This door closes the cell bay in the belly of a 108 g toy quadcopter. Datum: craft centre on the floor, x toward the tail, z up.
- Opening: 25.8 mm wide, from x = -22.6 to the tail and up it to z = 33.8. The door continues the belly, which is flat at z = 23.
- Hinge axis: x = -19.6, z = 25.7. Pockets 2.5 mm wide, with ledges under them from 14.0 to 15.4 mm each side of the middle. Swing 100°.
- Stops in the shell: sills at z = 25.1 in the nose wall, 11.8 mm off the middle; ceilings at z = 24.4, x = 1 to 9.6, 12.9 to 13.7 mm off the middle.
- M1.6 thread at x = 30.5, mouth at z = 33.6. Its screw is waisted to 1.1 mm over 3.5 mm and must stay in the door.
- Cell: 11 g, underside at z = 25.8, swells 0.8 mm.
- Foam pad, 10 x 11.6 x 3 mm, at x = 4.
- Two camera loops at x = -7.5 and 19.5, 8 mm wide inside, not below z = 18.
- 50,000 a year.

The door has to bend on fitting and survive falls, so I mould it in PP with a 0.8 mm skin. Its 2.2 mm hinge pins reach 1.1 mm over the ledges; the door is bowed across until they pass, one before the other.

A thin strip this long would sag between hinge and screw. Rails 1 mm wide run along both edges up to z = 27.6. They end in horns that lie on the sills while the door is shut, and two lugs meet the ceilings so that it can't be pushed in.

The screw's waist sits in a 1.35 mm hole in a 0.9 mm floor. The M1.6 thread has to be wound through, and afterwards can't fall out. Above the floor is a 2 mm recess for the thread to draw back into.

Ribs up to z = 24.9 grip the pad and leave the cell 0.9 mm. The loops' openings run right through the skin, so they need no slide in the mould.

The model, in build123d:

```python
"""Hatch."""

import functools
import math
from bisect import bisect
from build123d import *

ARM_ANGLES = (45, 135, 225, 315)
SEAM = 45
WALL = 0.8  # in PP, which is light, bears crashes and fills this wall
DRAFT = 1
RIB_DRAFT = 0.5
WAIST = 68
POD_AT, POD_R = 118, 15.2
SEAM_LINE = [(32, 19), (42, 16), (55, 13), (70, 10.1), (82, 9.1), (94, 10.5), (106, 13.6)]  # station, half width
CROWN = [(0, 21), (15, 19.9), (30, 16.8), (45, 13.3), (62, 10.4), (82, 8.7), (100, 9.6), (112, 10.9), (140, 10.9)]  # radius, height over the seam
BELLY = [(0, 22), (15, 22), (27, 21.3), (40, 17.3), (57, 12.6), (72, 8.8), (88, 5.8), (100, 5.5), (140, 5.5)]  # radius, depth under the seam
CROWN_FULL = [(0, 3.2), (50, 3), (90, 2.6), (112, 2.4), (140, 2.4)]  # station, fullness of the section: 2 is an ellipse
FLANK_FULL = [(0, 3.6), (30, 2.8), (55, 2.4), (140, 2.4)]
BAY_FULL = [(0, 6), (15, 5), (38, 2.9), (55, 2.4), (140, 2.4)]  # nose and tail are fuller, round the cell bay
SKIN_LEAN = 0.04
KEEL = SEAM - BELLY[0][1]
LOW = KEEL - 4
SMALL, METRIC = 1.4, 1.6
WELL = {SMALL: 3, METRIC: 3.5}
LEAD_IN = 0.3  # at the mouths of bores and the ends of pegs
BAY_HALF = 12.9
BAY_ROOF = 33.8
GAP = 0.2
HINGE = (-19.6, 25.7)
HINGE_D = 2.2
HINGE_L = 2.4
HATCH_NOSE = 1.5
RAIL_W, RAIL_TOP = 1, 27.6  # they stiffen the hatch's edges from end to end
HORN_TIP, HORN_AT, HORN_W, HORN_Z = -23.8, 11.8, 1.4, 25.2  # the rails end in horns, which lie on sills while it is shut
HATCH_HALF = BAY_HALF - GAP
LUG_AT, LUG_L, LUG_W, LUG_T, LUG_TOP = 3.6, 4.4, 1.1, 1.1, 24.4
HATCH_SCREW, HATCH_TOP = 30.5, BAY_ROOF - GAP
NECK_L = 3.5
KEEPER_D = 1.35
KEEPER_T = 0.9
PARK_D = 2
HATCH_SEAT = HATCH_TOP - NECK_L
HATCH_RIBS, HATCH_RIB_L, HATCH_RIB_TOP = 6, 32, 24.9  # they leave the cell 0.9 to swell
BRIDGES, BRIDGE_L, BRIDGE_W, BRIDGE_H, BRIDGE_SPAN = (-7.5, 19.5), 16, 2.6, 2.4, 8
FOAM_PRESS = 0.4
HATCH_PAD, HATCH_PAD_AT = (10, 2 * HATCH_RIBS - WALL + FOAM_PRESS, 3), 4  # it is pressed in between four ribs
ADD, CUT, KEEP = Mode.ADD, Mode.SUBTRACT, Mode.INTERSECT
ON_BASE = (Align.CENTER, Align.CENTER, Align.MIN)


def tan(degrees):
    return math.tan(math.radians(degrees))


def peg(d, z0, z1, taper=0, mode=ADD):
    """A round feature at each current location: d across at z0, narrowing toward z1 (a negative taper widens it)."""
    ends = [d / 2, d / 2 - abs(z1 - z0) * tan(taper)]
    with Locations((0, 0, min(z0, z1))):
        if taper:
            Cone(*(ends if z1 > z0 else ends[::-1]), abs(z1 - z0), rotation=(0, 0, 70), align=ON_BASE, mode=mode)
        else:
            Cylinder(d / 2, abs(z1 - z0), rotation=(0, 0, 70), align=ON_BASE, mode=mode)


def mouth(d, z, way, mode=CUT):
    """The lead-in of a bore, d across, that runs from z upward (way 1) or downward (-1)."""
    peg(d + 2 * LEAD_IN * tan(35), z, z + way * (LEAD_IN + 0.05), 35, mode)


def sides(builder):
    return builder.faces() - builder.faces().filter_by(Plane.XY)


def pad(length, width, z0, z1, taper=0, mode=ADD, corner=0, turn=0):
    """The same for a rectangle, with its corners rounded if asked."""
    with BuildSketch(Plane.XY.offset(z0)) as plan:
        if corner >= width / 2:
            SlotOverall(length, width)
        elif corner:
            RectangleRounded(length, width, corner)
        else:
            Rectangle(length, width)
    with BuildPart() as block:
        extrude(plan.sketch, abs(z1 - z0), dir=(0, 0, math.copysign(1, z1 - z0)))
        if taper:
            draft(sides(block), Plane((0, 0, z0), z_dir=(0, 0, z1 - z0)), taper)
    add(block.part, rotation=(0, 0, turn), mode=mode)


def ease(rows, x):
    """A value on the smooth curve through rows of (x, value), which never overshoots them."""
    rates = [(b[1] - a[1]) / (b[0] - a[0]) for a, b in zip(rows, rows[1:])]
    slopes = [0, *(2 * p * q / (p + q) if p * q > 0 else 0 for p, q in zip(rates, rates[1:])), 0]
    k = min(max(bisect([r[0] for r in rows], x) - 1, 0), len(rows) - 2)
    (x0, a), (x1, b) = rows[k:k + 2]
    h = x1 - x0
    t = min(max((x - x0) / h, 0), 1)
    return (1 + 2 * t) * (1 - t) ** 2 * a + t * (1 - t) ** 2 * h * slopes[k] + t * t * (3 - 2 * t) * b + t * t * (t - 1) * h * slopes[k + 1]


def curve(points, start, end):
    """A spline through the points, which sets off and arrives in the given directions."""
    return Edge.make_spline(points, tangents=[Vector(start).normalized(), Vector(end).normalized()], scale=False)


def full_arc(share, fullness):
    """Across and up on a quarter superellipse, from its crest (share 0) to its rim (1)."""
    s, c = math.sin(share * math.pi / 2), abs(math.cos(share * math.pi / 2))
    size = (s ** fullness + c ** fullness) ** (1 / fullness)
    return s / size, c / size


@functools.cache
def seam_line():
    """One side of an arm in plan, from the waist to the pod."""
    waist = WAIST / 2 / math.sqrt(2)
    return curve([(waist, waist), *SEAM_LINE, (POD_AT, POD_R)], (1, -1), (1, 0))


def skin_point(side, fullness, along, across):
    """Sections run from the arm's spine to the seam; near the waist they fan out from the centre."""
    rim = seam_line() @ along
    spine = Vector(rim.X * (1 - math.exp(-0.5 * along - (along / 0.16) ** 2)), 0)
    out, up = full_arc(across, ease(fullness, spine.X))
    plan = spine + (rim - spine) * out * (1 - SKIN_LEAN * up)
    return Vector(plan.X, plan.Y, SEAM + side * up * ease(CROWN if side > 0 else BELLY, plan.length))


def skin_section(side, fullness, along, depth, steps=12, e=1e-4):
    """The section from crest to seam, moved inward by depth."""
    at = functools.partial(skin_point, side, fullness)
    points = []
    for k in range(steps + 1):
        across = k / steps
        run = at(min(along + e, 1), across) - at(max(along - e, 0), across)
        fall = at(along, min(across + e, 1)) - at(along, across - e) if k else Vector(0, 1, 0)
        n = run.cross(fall)
        if along == 0:
            n = Vector((n.X + n.Y) / 2, (n.X + n.Y) / 2, n.Z) if k else Vector(0, 0, 1)
        if along == 1:
            n = Vector(0, n.Y, n.Z)
        p = at(along, across) - n.normalized() * depth * side
        points.append(p if k < steps else Vector(p.X, p.Y, SEAM))
    return Edge.make_spline(points, parameters=list(range(steps + 1)))


@functools.cache
def skin(side, depth=0, steps=30):
    """One arm with its quarter of the body, above the seam (side 1) or below it (-1), as a solid."""
    left, right = (CROWN_FULL, CROWN_FULL) if side > 0 else (FLANK_FULL, BAY_FULL)
    shares = [(k / steps + 1) * k / steps / 2 for k in range(steps + 1)]
    halves = [(skin_section(side, left, s, depth), skin_section(side, right, s, depth).mirror(Plane.XZ)) for s in shares]
    flanks = Shell.make_loft([Wire([a.reversed(), b]) for a, b in halves]).faces()
    nose = [Face.revolve(edge, 90, Axis((POD_AT, 0, 0), (0, 0, turn))) for edge, turn in zip(halves[-1], (-1, 1))]
    centre = Vector(0, 0, SEAM)
    spokes = [Edge.make_line(edge @ 1, centre) for edge in halves[0]]
    cheeks = [Face(Wire([edge, spoke, Edge.make_line(centre, edge @ 0)])) for edge, spoke in zip(halves[0], spokes)]
    rim = [edge for face in (*flanks, *nose) for edge in face.edges() if abs((edge @ 0.5).Z - SEAM) < 1e-4]
    return Solid(Shell([*flanks, *nose, *cheeks, Face(Wire(rim + spokes))]))


@functools.cache
def belly(depth):
    """The middle of the lower skin as a solid, this far under the outside."""
    with BuildPart() as quarter:
        add(skin(-1, depth), rotation=(0, 0, ARM_ANGLES[0]))
        pad(WAIST + 12, WAIST - 12, LOW, SEAM, 0, KEEP)
        mirror(about=Plane.YZ)
        mirror(about=Plane.XZ)
    return quarter.part


def hatch_outline():
    """The strip of the belly from the hinge to the tail."""
    with BuildPart() as strip:
        with Locations((HINGE[0] - HATCH_NOSE + WAIST / 2, 0)):
            pad(WAIST, 2 * HATCH_HALF, LOW, HATCH_TOP, DRAFT)
    return strip.part


def bridges():
    """Two loops, which carry the camera of the other version."""
    with BuildPart() as loops:
        with Locations(*[(x, 0) for x in BRIDGES]):
            pad(BRIDGE_W, BRIDGE_L, KEEL - BRIDGE_H / 2, KEEL + 0.8, -3, corner=0.8)
            pad(BRIDGE_W - 0.4, BRIDGE_SPAN + 3, KEEL - BRIDGE_H, KEEL, -3, corner=0.6)
    return loops.part


def bridge_windows():
    with BuildPart() as windows:
        with Locations(*[(x, 0) for x in BRIDGES]):
            pad(BRIDGE_W + 0.8, BRIDGE_SPAN, KEEL - BRIDGE_H + 1.1, KEEL + 2, -3)
    return windows.part


def hatch_room():
    with BuildPart() as room:
        add(belly(WALL))
        with Locations((HATCH_SCREW + 2, 0)):
            pad(WELL[METRIC] + 2 * WALL + 4, WELL[METRIC] + 2 * WALL, BAY_ROOF, LOW, -DRAFT, CUT, corner=WELL[METRIC])
        with Locations((0, HATCH_RIBS), (0, -HATCH_RIBS)):
            pad(HATCH_RIB_L, WALL, HATCH_RIB_TOP, LOW, -DRAFT, CUT)
        with Locations((HATCH_PAD_AT, 0)), GridLocations(HATCH_PAD[0] - FOAM_PRESS + WALL, 0, 2, 1):
            pad(WALL, 2 * HATCH_RIBS, HATCH_RIB_TOP, LOW, -DRAFT, CUT)
        with Locations((0, HATCH_HALF), (0, -HATCH_HALF)):
            pad(WAIST + 4, 2 * RAIL_W, RAIL_TOP, LOW, -DRAFT, CUT)
        with Locations((HATCH_SCREW, 0)):
            peg(PARK_D, HATCH_SEAT + KEEPER_T, BAY_ROOF, -DRAFT)  # the thread draws back into this
    return room.part


def hatch_fittings():
    """Horns and hinge pins on their blocks, and the lugs that bear on the shell."""
    block_end = HINGE[0] + HINGE_D
    with BuildPart() as fittings:
        with Locations(*[(HINGE[0] + 0.45, side * HORN_AT) for side in (1, -1)]):
            pad(HINGE_D + 1.3, HORN_W, HINGE[1] - 1.8, HORN_Z)
        with Locations(*[((HORN_TIP + block_end) / 2, side * HORN_AT) for side in (1, -1)]):
            pad(block_end - HORN_TIP, HORN_W, HORN_Z, RAIL_TOP)
        with Locations(*[(HINGE[0], side * (HATCH_HALF + HINGE_L / 2 - 0.25), HINGE[1]) for side in (1, -1)]):
            Cylinder(HINGE_D / 2, HINGE_L + 0.5, rotation=(90, 0, 0))
        with Locations(*[(LUG_AT, side * (HATCH_HALF + LUG_W / 2 - 0.5)) for side in (1, -1)]):
            pad(LUG_L, LUG_W + 1, LUG_TOP - LUG_T, LUG_TOP)
    return fittings.part


def hatch_screw_hole():
    with BuildPart() as hole:
        with Locations((HATCH_SCREW, 0)):
            peg(WELL[METRIC], HATCH_SEAT, LOW, -RIB_DRAFT)
            peg(KEEPER_D, HATCH_SEAT, HATCH_SEAT + KEEPER_T)
            mouth(KEEPER_D, HATCH_SEAT, 1, ADD)
    return hole.part


with BuildPart() as hatch:
    add(belly(0))
    add(hatch_outline(), mode=KEEP)
    add(bridges())
    add([hatch_room(), bridge_windows()], mode=CUT)
    add(hatch_fittings())
    add(hatch_screw_hole(), mode=CUT)

result = hatch.part
```
